A small servo motor drives a robot's forearm by a toothed belt, and this part holds the motor on the elbow housing and lets the belt be slipped on and tensioned. Take the motor's axis as datum, looking at the housing's flat aluminium face. The motor body hangs through a window in that face, which runs from 64 mm left to 33 mm right and from 33 mm below to 32 mm or more above; there is solid metal to the right and below. The driven shaft stands 56.7 mm straight above, and its bearing begins 36 mm up. The motor is 60 mm square, with a 50 mm pilot 3 mm high and four holes for M5 screws on a 70 mm circle. Belt pull peaks at about 200 N. The space is dry, and 400 arms a year need one each.

The belt runs straight up, so the motor has to move up and down, and the only metal to fix it to lies on the right and below. That gives a plate of 83 × 85 mm with four upright slots: two beside the motor and two under it. Each is 4.5 × 8.5 mm for an M4 screw and allows about 2 mm of travel either way, as much as the window leaves.

I laser-cut it from 5 mm S235. The thickness comes from the four M5 motor threads, which get one diameter of engagement, and it swallows the 3 mm pilot in a 50.3 mm hole. The threads are tapped in the plate because the motor is screwed on at the bench and the two go in together.

Four M4 screws at about 3 kN hold 4 × 3 × 0.12 = 1.4 kN by friction, well over the 200 N pull. The top edge stops 33 mm up, clear of the shaft's bearing.

The model, in build123d:

```python
"""Roll motor plate."""

import math
from collections import namedtuple
from build123d import *

STOCK = 2.5  # machining allowance on castings
LEAD = 0.6  # lead-in chamfer
PITCH = {3: 0.5, 4: 0.7, 5: 0.8, 6: 1, 8: 1.25, 10: 1.5, 12: 1.75, 14: 2, 16: 2}
UP = (Align.CENTER, Align.CENTER, Align.MIN)
Flat = namedtuple("Flat", "name at x0 x1 y0 y1 stock r", defaults=(STOCK, 0))  # an open face or, with r, a pocket
Seat = namedtuple("Seat", "name at d depth rough fit", defaults=(0, False))  # a bore or spot face, opened from the diameter rough
Holes = namedtuple("Holes", "name at points d depth kind sink fine", defaults=("drill", None, 0))  # drill, blind, ream, tap, tap through, countersink; sink: a counterbore; fine: a fine pitch
Slot = namedtuple("Slot", "name at length width depth")  # round-ended, along x, in the floor of a seat
Back = namedtuple("Back", "name at inner outer stock")  # a ring faced on the back of a flange


def polar(r, angle):
    return r * math.cos(math.radians(angle)), r * math.sin(math.radians(angle))


def ring(circle, count, start=0):
    return [polar(circle / 2, start + 360 * k / count) for k in range(count)]


Motor = namedtuple("Motor", "side corner flange stator brake encoder encoder_d pilot pilot_h circle screw shaft shaft_l bore key key_z sockets")
J4_MOTOR = Motor(60, 80, 7, 78, 30, 22, 56, 50, 3, 70, 5, 14, 30, 0, (5, 20), 17, (34, (0, 0, -1), 18, "Micro-Fit 2x3", "Micro-Fit 2x4"))
J4_PLATE_SCREWS = [(42, 16), (42, -16), (-20, -42), (20, -42)]
MOTOR_PLATE_T = 5


def outline(points, at=Plane.XY):
    """A closed sketch through the points; a third number rounds that corner."""
    ends, edges = [], []
    for before, here, after in zip(points[-1:] + points[:-1], points, points[1:] + points[:1]):
        corner, r = Vector(here[:2]), here[2] if len(here) > 2 else 0
        a, b = (Vector(before[:2]) - corner).normalized(), (Vector(after[:2]) - corner).normalized()
        half = math.radians(a.get_angle(b)) / 2
        ends.append((corner + a * (r / math.tan(half)), corner + b * (r / math.tan(half))))
        if r:
            edges.append(Edge.make_three_point_arc(ends[-1][0], corner + (a + b).normalized() * (r / math.sin(half) - r), ends[-1][1]))
    edges += [Edge.make_line(start, end) for (_, start), (end, _) in zip(ends, ends[1:] + ends[:1])]
    with BuildSketch(at) as sketch:
        make_face(edges)
    return sketch.sketch


def slab(points, at, z0, z1, edge=0):
    """An outline extruded from z0 to z1 above the plane, with the edges at z1 rounded."""
    with BuildPart() as part:
        extrude(outline(points, at.offset(z0)), amount=z1 - z0, dir=at.z_dir)
        if edge:
            fillet(part.faces().sort_by(Axis(at.origin, at.z_dir * (z1 - z0)))[-1].edges(), edge)
    return part.part


def turned(profile, at=Plane.XY):
    """A profile of (radius, z) revolved about the plane's normal."""
    with BuildPart() as part:
        revolve(outline(profile, Plane(at.origin, at.x_dir, -at.y_dir)), axis=Axis(at.origin, at.z_dir))
    return part.part


def rod(d, z0, z1, at=Plane.XY, xy=(0, 0)):
    with BuildPart() as part:
        with Locations(Location(at) * Pos(*xy, min(z0, z1))):
            Cylinder(d / 2, abs(z1 - z0), align=UP)
    return part.part


def oblong(x0, x1, y0, y1, r):
    return [(x1, y1, r), (x0, y1, r), (x0, y0, r), (x1, y0, r)]


def pitch_of(holes):
    return holes.fine or PITCH[holes.d]


def tap_drill(holes):
    return round((holes.d - pitch_of(holes)) * 20) / 20


def hole_profile(holes):
    r, depth = holes.d / 2, holes.depth
    mouth = [(0, 0), (r, 0)]
    if holes.sink:
        mouth = [(0, 0), (holes.sink[0] / 2, 0), (holes.sink[0] / 2, -holes.sink[1]), (r, -holes.sink[1])]
    if holes.kind == "countersink":
        mouth = [(0, 0), (holes.sink[0] / 2, 0), (r, r - holes.sink[0] / 2)]
    if holes.kind == "tap":
        core, run_out = tap_drill(holes) / 2, depth + 2 * pitch_of(holes)
        return [*mouth, (r, -depth), (core, -depth), (core, -run_out), (0, -run_out - 0.6 * core)]
    if holes.kind == "ream":
        return [*mouth, (r, -depth - 1), (0, -depth - 1 - 0.6 * r)]
    return [*mouth, (r, -depth), (0, -depth - 0.6 * r * (holes.kind == "blind"))]


def cutters(cut):
    """The solids that a face, seat or group of holes takes away."""
    if isinstance(cut, Holes):
        tool = turned(hole_profile(cut))
        return [Location(cut.at) * Pos(x, y) * tool for x, y in cut.points]
    if isinstance(cut, Flat):
        return [rod(2 * cut.r, 0, cut.stock + 1, cut.at) if 2 * cut.r == cut.x1 - cut.x0 else slab(oblong(*cut[2:6], cut.r), cut.at, 0, cut.stock + 1)]
    if isinstance(cut, Slot):
        with BuildPart(mode=Mode.PRIVATE) as slot:
            with BuildSketch(cut.at):
                SlotOverall(cut.length, cut.width)
            extrude(amount=-cut.depth)
        return [slot.part]
    if isinstance(cut, Back):
        return [turned(oblong(cut.inner / 2, cut.outer / 2, 0, cut.stock + 1, 0), cut.at)]
    if cut.rough < 0:
        r = -cut.rough / 2
        return [turned([(r - LEAD, 0), (cut.d / 2, 0), (cut.d / 2, -cut.depth), (r, -cut.depth), (r, -LEAD)], cut.at)]
    mouth = [(cut.d / 2 + LEAD, 0), (cut.d / 2, -LEAD)] if cut.fit else [(cut.d / 2, 0)]
    return [turned([(0, 0), *mouth, (cut.d / 2, -cut.depth), (0, -cut.depth)], cut.at)]


def finished(blank, cuts):
    """A blank with its faces, then its seats, then its slots and holes."""
    with BuildPart() as part:
        add(blank)
        for kind in (Flat, Back, Seat, Slot, Holes):
            if tools := [tool for cut in cuts if isinstance(cut, kind) for tool in cutters(cut)]:
                add(tools, mode=Mode.SUBTRACT)
    return part.part


Sheet = namedtuple("Sheet", "t outline holes windows cuts", defaults=((), ()))


def motor_plate(edge, screws):
    """Carries a 60 mm motor; the slots tension its belt."""
    return Sheet(MOTOR_PLATE_T, edge, [(J4_MOTOR.pilot + 0.3, [(0, 0)])], [oblong(x - 2.25, x + 2.25, y - 4.25, y + 4.25, 2.2) for x, y in screws],
                 [Holes("motor threads", Plane.XY.offset(MOTOR_PLATE_T), ring(J4_MOTOR.circle, 4, 45), 5, MOTOR_PLATE_T, "tap through")])


ROLL_MOTOR_PLATE = motor_plate(oblong(-33, 50, -52, 33, 6), J4_PLATE_SCREWS)
piece = ROLL_MOTOR_PLATE

with BuildPart() as part:
    with BuildSketch():
        add(outline(piece.outline))
        for d, points in piece.holes:
            with Locations(*points):
                Circle(d / 2, mode=Mode.SUBTRACT)
        for window in piece.windows:
            add(outline(window), mode=Mode.SUBTRACT)
    extrude(amount=piece.t, dir=(0, 0, 1))

result = finished(part.part, piece.cuts)
```
